On the far side of our little cyclist, something has to carry the pedal round. That's this part, and it should be barely noticeable beside a clear frame.

It goes on the end of a steel shaft, 2.44 mm in diameter, with a flat 0.95 mm from the axis. The flat is 3 mm long and ends in a shoulder. The customer pushes the part on by thumb up to that shoulder; it must then hold without play or glue, and come off again for repair. The pedal is a plain 2 mm dowel (m6), 5.5 mm from the shaft's axis on the side of the flat, and must stay fixed in the part. Keep within 12 mm of the axis. A jam puts 13 mN·m through it. We need 2,000 a year.

A clear acrylic disc, laser-cut from 3 mm sheet, matches the length of the flat and disappears against the frame. At 16 mm across it leaves 1.5 mm of wall outside the pedal hole, which is reamed to 1.99 mm to grip the dowel.

The middle is harder. A plain tight hole in acrylic would be stiff and might crack, so the disc touches the shaft in only three places: two narrow lands on the round, and a 2 mm wide seat on the flat. Each is 0.02 mm tight. The seat lies in the side of a 1.3 × 6.5 mm slot, which lets that side spring as the disc goes on.

A laser-cut edge is too coarse for 0.02 mm, so the laser leaves stock there and a push broach sizes lands and seat in one stroke. The flat carries the torque and sets the pedal's angle.

The model, in CadQuery:

```python
"""Crank disc. Its broached middle hole grips the shaft on two narrow lands, and on a seat in the side of a slot, which bears on the flat"""

from math import cos, radians, sin
import cadquery as cq

SHEET = 3
GRIP_D = 1.99  # reamed hole that grips a plain pin
THROW = 5.5
DISC_D = 16
DISC_FLAT = 0.95
DISC_TIGHT, LOBE_R, LOBE_X, DISC_SLOT = 0.04, 1.1, -1.3, (1.3, 6.5)  # the disc's grip on the shaft, and the cuts that let it spring
SEAT_W, SEAT_DEPTH = 2, 0.15  # the broached seat for the shaft's flat, in the side of the disc's slot
JOURNAL_D = 2.44


def polar(origin, length, angle):
    return origin[0] + length * cos(radians(angle)), origin[1] + length * sin(radians(angle))


SEAT_FLAT, LAND_R = DISC_FLAT - DISC_TIGHT / 2, (JOURNAL_D - DISC_TIGHT) / 2
DISC_HOLE = [(SEAT_FLAT, -SEAT_W / 2), (SEAT_FLAT, SEAT_W / 2), *(polar((0, 0), LAND_R / cos(radians(30)), angle) for angle in range(90, 271, 60))]
broached = True

disc = (
    cq.Workplane("XY")
    .circle(DISC_D / 2)
    .extrude(SHEET)
    .pushPoints([(SEAT_FLAT - SEAT_DEPTH - DISC_SLOT[0] / 2, 0)])
    .slot2D(DISC_SLOT[1], DISC_SLOT[0], 90)
    .cutBlind(SHEET)
    .pushPoints([(LOBE_X, 0)])
    .circle(LOBE_R)
    .cutBlind(SHEET)
)
if broached:
    disc = disc.cut(cq.Workplane("XY").polyline(DISC_HOLE).close().extrude(SHEET))
disc = disc.cut(cq.Workplane("XY").center(THROW, 0).circle(GRIP_D / 2).extrude(SHEET))

result = disc
```
